The blind end of a hob's gas pipe must be shut for good. The pipe is steel, 16 mm outside and 13 mm inside, cut square; its first side hole is 59.5 mm from the end, and the joint has to stay tight at 150 mbar and in a warm casing for the life of the hob. The pipe is zinc-plated after this end is closed, and 50,000 are needed a year.

Pressure hardly loads this piece: 0.015 N/mm² on a 13 mm bore is 2 N. What matters is a joint that never leaks, so it is brazed in.

A spigot 12.75 mm across and 6 mm long leaves 0.125 mm all round, a gap that draws in the braze. Its end has a 0.5 mm chamfer to find the bore. A 16 mm disc, 2.5 mm thick, stops it against the pipe's end, flush with the outside.

At this volume it is cold-headed from C10C wire. The disc holds as much metal as 4 mm of the spigot's wire, so a single blow forms it, with no undercut and no chips. It is plated together with the pipe.

The model, in FreeCAD:

```python
"""Rail stopper, brazed into the blind end of the rail, the hob's gas pipe. z = 0 on the pipe's end; the spigot points down."""

import FreeCAD as App
import Part
from FreeCAD import Vector

LEAD_IN = 0.5
RAIL_D = 16
RAIL_WALL = 1.5
SPIGOT_D, SPIGOT_L = RAIL_D - 2 * RAIL_WALL - 0.25, 6  # brazing gap off the spigot
STOPPER_T = 2.5
d = RAIL_D
thickness = STOPPER_T

head = Part.makeCylinder(d / 2, thickness)
spigot = Part.makeCylinder(SPIGOT_D / 2, SPIGOT_L - LEAD_IN, Vector(0, 0, LEAD_IN - SPIGOT_L))
lead_in = Part.makeCone(SPIGOT_D / 2 - LEAD_IN, SPIGOT_D / 2, LEAD_IN, Vector(0, 0, -SPIGOT_L))

result = head.multiFuse([spigot, lead_in]).removeSplitter()
Part.show(result)
```
